Drops run down the neck of our glass media bottle after pouring. We want a removable piece on the rim that sheds the stream cleanly and returns the last drop to the mouth.

Take the rim as zero, up positive. The mouth is 30 mm, and the rim is flat out to 37 mm. Outside, the glass widens at 14° to a lip of 39 mm (±0.2) between −1.9 and −2.6, then cuts back under at 22° to a ledge at −4.5.

A screw cap goes over the top. Its thread crests are 42.45 mm inside at the least, a rib under its roof comes down to +1.6, and its sealing lip fills the middle out to 31.4 mm.

The piece is pressed on and pulled off by hand for washing, and must stay on in steam at 121 °C. It touches media, 70% ethanol and dilute bleach. Yearly need: 200,000.

Water wets polypropylene poorly and PP bears the steam, so the ring is injection moulded in PP.

A flange 0.3 mm thick lies on the rim and covers its outer edge, which keeps the stream off the glass outside. From there a flare rises to a drip edge at +1, 41.6 mm across, 0.4 mm a side inside the cap's crests and 0.6 mm under its rib. The flange opening of 36 mm leaves mouth and sealing lip free.

The skirt is only 0.4 mm thick, to keep the hand force down. Its 38 mm bead stretches 2.6% over the lip and catches 0.5 mm a side. At 121 °C the ring outgrows the glass by about 0.56 mm across, which still leaves 0.1 mm a side on the smallest lip. The foot stops at −3.5, 1 mm above the ledge, so the bead can pull the flange down.

The gate goes in the foot, away from the pouring edge. The bead has ramps on both sides, so it strips off the core.

The model, in FreeCAD:

```python
"""Pouring ring."""

import FreeCAD as App
import Part
from FreeCAD import Vector
from math import radians, sin, tan

RING_D, RING_H, RING_BORE, RING_W = 41.6, 4.5, 38.9, 0.4  # a thin skirt, so that a hand presses it on
FLANGE_D, FLANGE_H = 36, 0.3  # covers the rim's outer edge, so that drops run back into the mouth
FLARE_H, EDGE_W = 1, 0.5  # drip edge above the rim
BEAD_D, BEAD_H, BEAD_LEAD = 38, 0.9, 0.2  # catches 0.5 a side (0.2 at 121 C), and stays 0.2 tight when seated
RING_FOOT = FLARE_H - RING_H
DRAFT = 1


def run(rise, angle=DRAFT):
    return rise * tan(radians(angle))


FOOT_R, SKIRT_R, KNEE_Z = BEAD_D / 2 + BEAD_LEAD / 2, RING_BORE / 2 + RING_W, RING_FOOT + BEAD_H
RING_SECTION = [  # z = 0 lies on the rim
    (FLANGE_D / 2, 0), (RING_BORE / 2, 0, 0.4), (RING_BORE / 2, KNEE_Z, 1),  # inside
    (BEAD_D / 2, RING_FOOT + BEAD_LEAD), (FOOT_R, RING_FOOT), (FOOT_R + RING_W, RING_FOOT),  # bead
    (SKIRT_R, KNEE_Z, 1), (SKIRT_R + run(-KNEE_Z), 0, 1), (RING_D / 2, FLARE_H),  # outside
    (RING_D / 2 - EDGE_W, FLARE_H), (SKIRT_R - RING_W / 2, RING_W, 1), (FLANGE_D / 2, FLANGE_H)]  # funnel


def half_section(corners):
    points = [Vector(c[0], 0, c[1]) for c in corners]
    edges = []
    last = points[-1]  # the last corner is sharp
    for i, corner in enumerate(corners):
        p = points[i]
        if len(corner) < 3:
            edges.append(Part.LineSegment(last, p).toShape())
            last = p
            continue
        radius = corner[2]
        before = (points[i - 1] - p).normalize()
        after = (points[(i + 1) % len(points)] - p).normalize()
        half = before.getAngle(after) / 2
        start, end = p + before * (radius / tan(half)), p + after * (radius / tan(half))
        middle = p + (before + after).normalize() * (radius / sin(half) - radius)
        edges.append(Part.LineSegment(last, start).toShape())
        edges.append(Part.Arc(start, middle, end).toShape())
        last = end
    return Part.Face(Part.Wire(edges))


ring = half_section(RING_SECTION).revolve(Vector(0, 0, 0), Vector(0, 0, 1), 360)

result = ring
Part.show(result)
```
